The encoder at the back of a servo motor sits in an open room that has to be closed against hose water, yet a fitter opens it for repairs. Measured from the joint face, on the shaft axis, in mm:
- The rear shield offers a bore of 120, 8 deep, with a lead-in for a seal, and M4 threads 10.5 deep at (±56, ±41).
- The shield's outline has flats 138 apart, sides of 70 radius, and corner notches 48 from both centre planes for mounting bolts. Its flanks draw in to 62.5 from the centre plane at the upper notches, but only to 68.5 at the lower ones. The cover must not block the notches.
- The encoder, 38 across, stands 7 behind the joint face, with loose leads beside it.
- The cover takes knocks and a fitter's hand, but no working load.
- It must come off without harm to the seal, even when stuck.
- Around 110 °C inside; IP65.
- Quantity: 4,000 a year.

A shallow cup with a spigot and a flush rim suits a gravity die casting in A356; only the joint side needs turning.

The spigot is 119.92 mm across. The 0.08 mm of play lets it slide in by hand, since it centres nothing. An O-ring in its groove seals against the shield's bore. Four 4.5 mm holes through the 5 mm rim take M4 screws outside the seal.

The back rises to 15.5 mm with a 4 mm wall, so its floor is 11.5 mm from the joint and clears the encoder by 4.5 mm. The raised part slopes by 5 degrees and the inside by 2, to leave the die.

Two notches, 8 mm wide and 1.5 deep, lie in opposite corners of the joint face. They end 64 mm from the axis, outside the seal's bore, so a blade can lift the cover without touching the O-ring.

The model, in CadQuery:

```python
"""End cover."""

import math
import cadquery as cq

COVER_AT = 240
LENGTH = 255.5
TOP, FLAT, LOBE, NOTCH = 69, 35.5, 62.5, 48
BARREL_R, NOTCH_R, EDGE_R = 70, 7, 2
FOOT, FOOT_R = 68.5, 6  # the lower flanks of shield and cover swell out to this
STOCK = 1
CORE_DRAFT = 2
CAST_R = 2.5
SMALL_R = 1.5
LEAD_IN = 0.5
THREAD = {2.5: (0.45, 2.05, 2.9), 3: (0.5, 2.5, 3.4), 4: (0.7, 3.3, 4.5), 5: (0.8, 4.2, 5.5), 8: (1.25, 6.8, 9)}
COVER_SPIGOT_D = 120
SPIGOT = 7
SPIGOT_WALL = 4.5
COVER_PLAY = 0.08  # the cover slides in
GLAND_W = 2.7
GLAND_DEPTH = 1.55
GLAND_FROM = 2
COVER_SCREW_XY = (56, 41)
COVER_L = LENGTH - COVER_AT
RIM, COVER_WALL, DOME_R, DOME_DRAFT = 5, 4, 60.5, 5
WING_R, WING_X, WING_Y = 66, 61, 31.5
PRY_W, PRY_DEPTH, PRY_R, PRY_ANGLES = 8, 1.5, 64, (45, 225)  # notches for a blade, outside the O-ring


def polar(r, angle):
    return r * math.cos(math.radians(angle)), r * math.sin(math.radians(angle))


def tan(angle):
    return math.tan(math.radians(angle))


def four(x, y):
    return [(x, y), (-x, y), (-x, -y), (x, -y)]


def outline(corners, grow=0):
    """A sketch through corners (x, y) or (x, y, radius), grown all round."""
    face = cq.Face.makeFromWires(cq.Wire.makePolygon([cq.Vector(*c[:2]) for c in corners], close=True))
    for x, y, radius in (c for c in corners if len(c) == 3):
        corner = min(face.Vertices(), key=lambda v: math.hypot(v.X - x, v.Y - y))
        face = face.fillet2D(radius, [corner])
    wire = face.outerWire()
    return cq.Sketch().face(wire.offset2D(grow)[0] if grow else wire)


def turned(*corners):
    """A half section through (radius, z), revolved about Z."""
    return cq.Workplane("XZ").placeSketch(outline(corners)).revolve()


def tangent(radius, x, y):
    """The angle at which a line from (x, y) touches the barrel."""
    return math.degrees(math.atan2(y, x) - math.acos(radius / math.hypot(x, y)))


def body_corners(barrel=BARREL_R, foot=LOBE, foot_r=EDGE_R):
    up, down = tangent(barrel, LOBE, NOTCH), tangent(barrel, foot, NOTCH)
    apex = polar(barrel / math.cos(math.radians((up + down) / 2)), (up - down) / 2)
    side = [(FLAT, -TOP, EDGE_R), (NOTCH, -LOBE, EDGE_R), (NOTCH, -NOTCH, NOTCH_R), (foot, -NOTCH, foot_r), (*apex, barrel),
            (LOBE, NOTCH, EDGE_R), (NOTCH, NOTCH, NOTCH_R), (NOTCH, LOBE, EDGE_R), (FLAT, TOP, EDGE_R)]
    return side + [(-x, y, r) for x, y, r in reversed(side)]


def spigot(d, play):
    """A spigot's outside from its root to its tip, with the O-ring's groove and a lead-in."""
    r, floor = (d - play) / 2, d / 2 - GLAND_DEPTH
    steps = [(r, 0), (r, GLAND_FROM), (floor, GLAND_FROM), (floor, GLAND_FROM + GLAND_W), (r, GLAND_FROM + GLAND_W), (r, SPIGOT - LEAD_IN), (r - LEAD_IN, SPIGOT)]
    return [(x, -z) for x, z in steps]


def dome_sketch():
    """The cover's raised back at the rim: a disc with a wing to each side."""
    apex = WING_R / math.cos(math.radians(tangent(WING_R, WING_X, WING_Y)))
    half = [(WING_X, -WING_Y, EDGE_R + 1), (apex, 0, WING_R), (WING_X, WING_Y, EDGE_R + 1)]
    dome = outline(half + [(-x, -y, r) for x, y, r in half]).circle(DOME_R).clean()
    for x, y in four(math.sqrt(DOME_R**2 - WING_Y**2), WING_Y):
        dome.reset().vertices(cq.selectors.NearestToPointSelector((x, y, 0))).fillet(CAST_R)
    return dome.reset()


# flange and raised back
body = outline(body_corners(foot=FOOT, foot_r=FOOT_R), 0.1 - STOCK * tan(CORE_DRAFT))
cover = cq.Workplane("XY").placeSketch(body).extrude(RIM, taper=CORE_DRAFT)
dome = cq.Workplane("XY", origin=(0, 0, RIM)).placeSketch(dome_sketch()).extrude(COVER_L - RIM, taper=DOME_DRAFT)
cover = cover.union(dome)
rim = cover.faces("|Z").faces(">Z[-2]").val()
back = cover.faces(">Z").val()
cover = cover.newObject([*rim.innerWires()[0].Edges(), *back.Edges()]).fillet(SMALL_R)

# spigot and hollow
tip, inside, floor = -SPIGOT - STOCK, COVER_SPIGOT_D / 2 - SPIGOT_WALL, COVER_L - COVER_WALL
cover = cover.union(turned((0, 0), *spigot(COVER_SPIGOT_D, COVER_PLAY), (0, -SPIGOT)))
cover = cover.cut(turned((0, tip), (inside, tip), (inside - (floor - tip) * tan(CORE_DRAFT), floor, CAST_R), (0, floor)))

# screw holes
cover = (
    cover.copyWorkplane(cq.Workplane("XY", origin=(0, 0, RIM)))
    .pushPoints(four(*COVER_SCREW_XY))
    .hole(THREAD[4][2])
)

# pry notches
notches = (
    cq.Workplane("XY")
    .polarArray(PRY_R + 2 * PRY_W, PRY_ANGLES[0], 360, len(PRY_ANGLES))
    .slot2D(4 * PRY_W, PRY_W)
    .extrude(PRY_DEPTH)
)
result = cover.cut(notches)
```
